This rear half of a hand tool, one of 200,000 a year, guides cables through a 20 mm passage into slit wrap of 17 mm bore, indoors; its split face meets the front half's along a 64 mm tube and a nose whose tip lies 44 mm below the mouth's centre. From that centre, the front half brings a hinge 15 mm up, with two 4.4 mm knuckles, 2 mm wide, ending a 23 mm span centred 13.4 mm along, and at mid-span, between two cheeks 8.2 mm across in all, a 3 mm pin whose barbs stand 2.9 mm apart; its seam tooth lies 46 mm along, its notch 56 mm. Also at mid-span, a spring's eye, 6.2 mm across and 3.3 mm wide, is threaded in from above and presses inward 15.8 mm out with up to 10 N, while its finger lever takes 60 N and, opened 48°, a stop's 55 N 21.5 mm up the lever from the hinge.

Everything here can be reached from the split face or the outside, so I mould it in black ABS, drawn square to that face, with a 2 mm wall and 1° of draft. The cradles for the knuckles wrap less than half round and draw too.

The pin must snap in once and then stay. A solid hook would have to lift over it, so I fork the hook into two prongs, 1.3 mm apart, that bend sideways 0.4 mm each past the barbs. About 8 mm long and 1.7 mm thick at the root, they strain 1.5 × 1.7 × 0.4 / 8² = 1.6%, under the 2.5% I allow ABS once. Against the pull they are over 5 mm deep. A window under the hook lets the mould form its inside without a slide.

The spring's eye passes a 4.2 mm slot in the lever and sits in a pocket 2 mm deep. A deep rib beside the slot stiffens the lever against the stop.

The model, in CadQuery:

```python
"""Rear shell. The origin is the mouth's centre, with X along the tube and Z up.

All is drawn as a front half, from the split face at y = 0 toward -Y, and mirrored to the rear at the end.
"""

import cadquery as cq
from math import comb, cos, hypot, radians, sin, sqrt, tan

DRAFT, SHUT_DRAFT, EDGE_R = 1, 3, 0.4
WALL = 2
PLAY = 0.15
TUBE_L, TUBE_D, TAIL_D = 64, 25, 24
BORE_D, LEAD_IN = 22.5, 5
RIM_D, RIM_L, RIM_BEVEL = 25.8, 1.8, 0.4
FRONT_TOOTH_X, REAR_TOOTH_X, TOOTH_L, NOTCH_L = 46, 56, 7, 7.6
TOOTH_T, TOOTH_REACH, TOOTH_PLAY, TOOTH_TAPER = 1, 2, 0.1, 3
TIP, NOSE_ANGLE, TIP_SPREAD, CROTCH_R = cq.Vector(-1, 0, -44), 45, 9.3, 2.3
NOSE_ROWS = [  # control points: crest x, z; keel x, z; half width
    (1, -20.5, 19.5, -36.5, 11.6),
    (10.5, -6, 33.5, -29, 13),
    (23.5, 4.5, 44.5, -23.5, 13.1),
    (37.5, 10.5, 50, -17, 12.6),
    (51, 12, 54.5, -12, 12.1),
    (63, 10.5, 63, -11.7, 11.6),
]
NOSE_SECTIONS, TIP_START = 25, 0.1  # the first section lies a tenth of a step from the tip
ARROW_AT, ARROW_ANGLE, ARROW_H = (27.5, -20.5), 30, 0.3
ARROW_L, ARROW_W, HEAD_L, HEAD_W = 18, 7.4, 6, 11.4
HANDLE_X, HANDLE_W, HANDLE_L, HANDLE_T = 13.4, 23, 26.8, 2
ROOT_Y, ROOT_Z, LEAN = 5.5, 11.3, 23
BEAD_R, BEAD_H = 1.4, 0.5
GRIP_AT, GRIP_PITCH, GRIP_COUNT, GRIP_L, GRIP_W, GRIP_H = 24.2, 1.2, 3, 17, 0.8, 0.25
SLOT_W, SLOT_TOP = 4.2, 31.4
RIB_PITCH, RIB_W, RIB_L, RIB_H = 17.6, 2, 22, 2
INNER_RIB_L = 13
REAR_RIB_H = 1.5
SPINE_Z, SPINE_TOP, SPINE_TOP_H, CHEEK_GAP = 20, 24, 2.5, 0.4  # deep ribs from the hinge up to the stop
REAR_SPINE_AT = 4.9
REAR_SPINE_W = 1.8
HINGE_Z = 15
LAND_Z = 12.55
KNUCKLE_D = 4.4
CRADLE_TOP = 2.5
LIP_ANGLE = 44
KNUCKLE_W, CHEEK_W = 2, 2
PIN_D = 3
HOOK_L, HOOK_H, HOOK_LEAD, PRONG_GAP, BRIDGE_AT = 4.2, 7.5, 15, 1.3, 12
POST_Y, POST_H, POST_W, POST_PITCH = 1.9, 6.4, 1.4, 8.6
SEAT_Z, SEAT_Y, SEAT_W, SEAT_H, SEAT_R = -0.2, 14.7, 6.6, 7.8, 0.8
STEP_Y, STEP_W, STEP_H = 12.8, 6, 5.6
POCKET_W, POCKET_Y = 4, 12.7
WIRE_D = 1.2
EYE_R = 2.5
SLOPE = tan(radians(DRAFT))
REACH, EMBED = 20, 1  # from the seam to beyond a shell; how far a feature's root is sunk into the wall
HANDLE = cq.Plane(origin=(0, -ROOT_Y, ROOT_Z), xDir=(0, cos(radians(LEAN)), sin(radians(LEAN))), normal=(1, 0, 0))
HOOK_W, HOOK_R, CHEEKS_W = SLOT_W - 2 * PLAY, PIN_D / 2 + PLAY, SLOT_W + 2 * CHEEK_W
AHEAD = cq.Vector(cos(radians(NOSE_ANGLE)), 0, sin(radians(NOSE_ANGLE)))  # from the tip along the nose
EYE_Y = POCKET_Y + WIRE_D / 2 + EYE_R


def nose(inset):
    """The front half of the nose, inset from its skin."""
    tip, spread = TIP + AHEAD * inset, cq.Vector(-AHEAD.z, 0, AHEAD.x) * (TIP_SPREAD - inset)
    net = [(tip, cq.Vector(), cq.Vector()), (tip, spread, cq.Vector(0, spread.Length, 0))]  # centre, half height, half width
    for x0, z0, x1, z1, half in NOSE_ROWS:
        up = cq.Vector(x0 - x1, 0, z0 - z1) * 0.5
        net.append((cq.Vector(x1, 0, z1) + up, up - up.normalized() * inset, cq.Vector(0, half - inset, 0)))
    n = len(net) - 1
    sections = []
    for i in range(NOSE_SECTIONS):
        t = (i + TIP_START) / (NOSE_SECTIONS - 1 + TIP_START)
        centre, up, side = (
            sum((v * (comb(n, k) * t**k * (1 - t) ** (n - k)) for k, v in enumerate(guide)), cq.Vector())
            for guide in zip(*net)
        )
        arc = cq.Edge.makeEllipse(up.Length, side.Length, centre, side.cross(up), up, 0, 180)
        sections.append(cq.Wire.assembleEdges([arc, cq.Edge.makeLine(arc.endPoint(), arc.startPoint())]))
    return cq.Workplane(obj=cq.Solid.makeLoft(sections))


def blended(tube, inset):
    """The front half of the Y: the tube's outline, revolved and blended into the nose."""

    def in_valley(edge):
        middle = edge.positionAt(0.5)
        return middle.y < -WALL and middle.x > 0

    return (
        cq.Workplane("XZ")
        .placeSketch(tube)
        .revolve(180, (0, 0, 0), (-1, 0, 0))
        .union(nose(inset))
        .edges("%BSPLINE")
        .filter(in_valley)
        .fillet(CROTCH_R + inset)
    )


def skin():
    """The outside of the Y, with the rim at its mouth."""
    tube = (
        cq.Sketch()
        .polygon([(0, 0), (TUBE_L, 0), (TUBE_L, -TAIL_D / 2), (RIM_L, -TUBE_D / 2),
                  (RIM_L - RIM_BEVEL, -RIM_D / 2), (0, -RIM_D / 2), (0, 0)])
        .vertices("<XY or >(1,-1,0)")
        .fillet(EDGE_R)
    )
    return blended(tube, 0)


def room():
    # The cable passage, with a lead-in at the mouth; the nose is hollow and opens into it
    tube = cq.Sketch().polygon(
        [(0, 0), (TUBE_L, 0), (TUBE_L, WALL - TAIL_D / 2), (LEAD_IN, WALL - TUBE_D / 2), (0, -BORE_D / 2), (0, 0)]
    )
    return blended(tube, WALL)


def band(width, draft=DRAFT, x=HANDLE_X):
    """An upright prism, that wide at the seam. It narrows toward the front for the cavity, or by a negative draft toward the rear for the core."""
    lean = REACH * tan(radians(draft))
    return (
        cq.Workplane("XY", origin=(x, 0, -3 * REACH))
        .polyline([(lean - width / 2, -REACH), (width / 2 - lean, -REACH), (width / 2 + lean, REACH), (-width / 2 - lean, REACH)])
        .close()
        .extrude(6 * REACH)
    )


def across(profile, width, draft=DRAFT, x=HANDLE_X):
    """A side profile, drawn along the hinge over that width."""
    return profile.extrude(TUBE_L).intersect(band(width, draft, x))


def drafted(x, z, width, height, depth, draft):
    """A block from the seam, centred on x and z, that narrows by the draft over its depth."""
    shrink = 2 * abs(depth) * tan(radians(draft))
    return (
        cq.Workplane("XZ", origin=(x, 0, z))
        .rect(width, height)
        .workplane(offset=depth)
        .rect(width - shrink, height - shrink)
        .loft()
    )


def support(top, y=0):
    """A profile from the seam, or from y, into the handle, that reaches so far above the hinge axis."""
    back = HANDLE.toWorldCoords((HANDLE_T / 2, (HINGE_Z + top - ROOT_Z) / cos(radians(LEAN))))
    foot = HANDLE.toWorldCoords((HANDLE_T / 2, -EMBED / 2))
    return (
        cq.Workplane("YZ")
        .polyline([(y, HINGE_Z + top), (back.y, HINGE_Z + top + (y - back.y) * tan(radians(SHUT_DRAFT))), (foot.y, foot.z), (y, foot.z)])
        .close()
    )


def rib(length, height):
    """The profile of the handle at a stiffening rib."""
    return (
        cq.Workplane(HANDLE)
        .polyline([(0, -EMBED), (HANDLE_T + height, -EMBED), (HANDLE_T, length), (HANDLE_T, GRIP_AT), (0, GRIP_AT)])
        .close()
    )


def spine(width, offset):
    # A deep rib from the land up past the stop, so far from the slot's middle; it carries the stop's load into the hinge
    corners = ((HANDLE_T + SPINE_TOP_H, SPINE_TOP), (HANDLE_T, HANDLE_L), (HANDLE_T / 2, HANDLE_L), (HANDLE_T / 2, -EMBED / 2))
    back = [(p.y, p.z) for p in map(HANDLE.toWorldCoords, corners)]
    side = cq.Workplane("YZ").polyline([(0, ROOT_Z), (0, SPINE_Z), *back]).close()
    return across(side, width, -DRAFT, HANDLE_X + offset)


def handle(inner_rib_h):
    """The handle, before its slot is cut."""
    bead_x = BEAD_R - BEAD_H
    body = (
        cq.Workplane(HANDLE)
        .moveTo(0, -EMBED)
        .lineTo(HANDLE_T, -EMBED)
        .lineTo(HANDLE_T, HANDLE_L + sqrt(BEAD_R**2 - (HANDLE_T - bead_x) ** 2))
        .threePointArc((-BEAD_H, HANDLE_L), (0, HANDLE_L - sqrt(BEAD_R**2 - bead_x**2)))
        .close()
    )
    body = (
        across(body, HANDLE_W)
        .faces("<X or >X")
        .edges()
        .filter(lambda e: HANDLE.toLocalCoords(e.positionAt(0.5)).x < HANDLE_T / 4)
        .fillet(EDGE_R)
    )
    # round-ended, and shallow enough to draw
    r = (GRIP_W**2 / 4 + GRIP_H**2) / (2 * GRIP_H)
    grips = (
        cq.Workplane(HANDLE)
        .workplane(offset=HANDLE_X - GRIP_L / 2)
        .pushPoints([(r - GRIP_H, GRIP_AT + (i - (GRIP_COUNT - 1) / 2) * GRIP_PITCH) for i in range(GRIP_COUNT)])
        .circle(r)
        .extrude(GRIP_L)
        .edges("%CIRCLE")
        .fillet(EDGE_R)
    )
    body = body.union(grips)
    for way in (-1, 1):
        body = body.union(across(rib(RIB_L, RIB_H), RIB_W, -DRAFT, HANDLE_X + way * RIB_PITCH / 2))
    return (
        body
        .union(across(rib(INNER_RIB_L, inner_rib_h), CHEEKS_W, -DRAFT))
        .union(across(support(LAND_Z - HINGE_Z), HANDLE_W))  # a land fills the undercut between handle and seam
    )


def arrow():
    """Raised on the flank; it points the way that the wrap travels."""
    neck = ARROW_L - HEAD_L
    flank = cq.Plane(
        origin=(ARROW_AT[0], 0, ARROW_AT[1]),
        xDir=(cos(radians(ARROW_ANGLE)), 0, sin(radians(ARROW_ANGLE))),
        normal=(0, -1, 0),
    )
    return (
        cq.Workplane(flank)
        .polyline([(0, -ARROW_W / 2), (neck, -ARROW_W / 2), (neck, -HEAD_W / 2), (ARROW_L, 0),
                   (neck, HEAD_W / 2), (neck, ARROW_W / 2), (0, ARROW_W / 2)])
        .close()
        .extrude(REACH)
        .intersect(nose(0).translate((0, -ARROW_H, 0)))
    )


def seat_block(z, y, width, height):
    """A rounded block, sunk into the tube's wall, that reaches out to y."""
    base = BORE_D / 2 - EMBED
    depth = y - base
    inset = depth * SLOPE
    foot = cq.Sketch().rect(width, height).vertices().fillet(SEAT_R)
    top = cq.Sketch().rect(width - 2 * inset, height - 2 * inset).vertices().fillet(SEAT_R - inset)
    return (
        cq.Workplane("XZ", origin=(HANDLE_X, -base, z))
        .placeSketch(foot, top.moved(cq.Location(cq.Vector(0, 0, depth))))
        .loft()
        .faces("<Y")
        .edges()
        .fillet(EDGE_R)
    )


def seat():
    """The block for the spring's eye, with a lower step above it."""
    return seat_block(SEAT_Z, SEAT_Y, SEAT_W, SEAT_H).union(seat_block(SEAT_Z + STEP_H / 2, STEP_Y, STEP_W, STEP_H))


def half_shell():
    """The front half of the Y, with its arrow and spring seat."""

    def at_seat_root(edge):
        middle = edge.positionAt(0.5)
        return (
            abs(middle.x - HANDLE_X) < SEAT_W / 2 + EDGE_R
            and abs(middle.z) < STEP_H
            and middle.y < -WALL
            and hypot(middle.y, middle.z) < TUBE_D / 2
        )

    def at_lip(edge):
        x, r = edge.positionAt(0.5).x, edge.radius()
        lips = ((0, BORE_D / 2), (TUBE_L, TAIL_D / 2 - WALL))
        return any(abs(x - lip_x) < PLAY and abs(r - lip_r) < PLAY for lip_x, lip_r in lips)

    pocket = cq.Workplane("YZ").moveTo(-EYE_Y - PLAY, SEAT_Z).circle(EYE_R + WIRE_D / 2 + PLAY)  # for the spring's eye
    return (
        skin()
        .union(arrow())
        .union(seat())
        .edges()
        .filter(at_seat_root)
        .fillet(EDGE_R)
        .cut(across(pocket, POCKET_W - 2 * POCKET_Y * SLOPE, -DRAFT))
        .cut(room())
        .edges("%CIRCLE")
        .filter(at_lip)
        .fillet(EDGE_R)  # where the cables run in and out
    )


def toothed(tooth_x, notch_x):
    top = lambda x: (TUBE_D + (TAIL_D - TUBE_D) * (x - TOOTH_L) / TUBE_L) / 2 - WALL + TOOTH_T
    tooth = drafted(tooth_x, top(tooth_x) - TOOTH_T / 2, TOOTH_L, TOOTH_T, -TOOTH_REACH, TOOTH_TAPER)
    notch = drafted(notch_x, top(notch_x) + TOOTH_PLAY - WALL / 2, NOTCH_L, WALL, TOOTH_REACH + PLAY, TOOTH_TAPER)
    return half_shell().union(tooth).cut(notch)


def hook_window():
    # The mould reaches through here to form the inside of the hook
    window = (
        cq.Workplane("YZ")
        .polyline([(-REACH, 0), (0, 0), (0, LAND_Z), (HOOK_R, HINGE_Z), (0, HINGE_Z + HOOK_R),
                   (-REACH, HINGE_Z + HOOK_R + REACH * tan(radians(SHUT_DRAFT)))])
        .close()
    )
    pin = cq.Workplane("YZ").moveTo(0, HINGE_Z).circle(HOOK_R)
    return across(window, HOOK_W, -SHUT_DRAFT).union(across(pin, HOOK_W, -SHUT_DRAFT))


def hook():
    # Two prongs on a bridge across the slot: thin, to spring together past the pin's barbs, and deep, to bear its pull
    lead = (HOOK_L - HOOK_R) * tan(radians(HOOK_LEAD))
    side = (
        cq.Workplane("YZ", origin=(0, -POST_Y, HINGE_Z + lead))
        .ellipseArc(POST_Y + HOOK_L, HOOK_H - lead, 0, 90, startAtCurrent=False)
        .lineTo(0, -lead)
        .lineTo(POST_Y + HOOK_R, -lead)
        .close()
    )
    return (
        across(side, HOOK_W, -SHUT_DRAFT)
        .union(across(support(HOOK_H, -POST_Y), HOOK_W, -SHUT_DRAFT))
        .cut(band(PRONG_GAP))
        .cut(hook_window())
    )


def post(offset):
    # Stands clear of the prongs, so far from the slot's middle, and leads their load from the bridge into the tube
    corners = ((HANDLE_T, INNER_RIB_L), (HANDLE_T / 2, INNER_RIB_L), (HANDLE_T / 2, -EMBED / 2))
    back = [(p.y, p.z) for p in map(HANDLE.toWorldCoords, corners)]
    side = cq.Workplane("YZ").polyline([(-POST_Y, ROOT_Z), (-POST_Y, HINGE_Z + POST_H), *back]).close()
    return across(side, POST_W, -DRAFT, HANDLE_X + offset)


# the knuckle bears on its floor, and has play above and below
knuckle_room = cq.Workplane("YZ", origin=(0, PLAY, HINGE_Z)).circle(KNUCKLE_D / 2 + PLAY).extrude(TUBE_L)
mouth = (
    cq.Workplane("YZ", origin=(0, -(KNUCKLE_D / 2 + PLAY) * cos(radians(LIP_ANGLE)), HINGE_Z))
    .rect(KNUCKLE_D, KNUCKLE_D, centered=False)
    .extrude(TUBE_L)
)
cradle = across(support(CRADLE_TOP), HANDLE_W).cut(knuckle_room).cut(mouth)

# the front cheeks swing here, beside the spine
cheek_room = cq.Workplane("YZ", origin=(0, REACH / 2 - POST_Y, HINGE_Z)).rect(REACH, REACH)

# the window for the spring, up through the handle; it ends on the hook's bridge
above_bridge = cq.Workplane(HANDLE).center(0, BRIDGE_AT + REACH).rect(2 * REACH, 2 * REACH).extrude(TUBE_L)
upper_slot = drafted(HANDLE_X, SLOT_TOP / 2, SLOT_W, SLOT_TOP, REACH, -DRAFT).intersect(above_bridge)

part = (
    cradle
    .cut(band(HANDLE_W - 2 * KNUCKLE_W))
    .union(spine(REAR_SPINE_W, REAR_SPINE_AT))
    .cut(across(cheek_room, CHEEKS_W + 2 * CHEEK_GAP))
    .union(handle(REAR_RIB_H))
    .union(post(-POST_PITCH / 2))
    .union(post(POST_PITCH / 2))
    .union(hook())
)

# the prongs' roots, between the posts
clear = POST_PITCH / 2 - POST_W
roots = cq.selectors.BoxSelector(
    (HANDLE_X - clear, -REACH, HINGE_Z), (HANDLE_X + clear, -2 * POST_Y, SPINE_TOP), boundingbox=True
)
part = part.edges(roots).filter(lambda e: e.Length() > PIN_D).fillet(EDGE_R)

result = (
    part
    .cut(upper_slot)
    .cut(hook_window())
    .union(toothed(REAR_TOOTH_X, FRONT_TOOTH_X))
    .mirror("XZ")
)
```
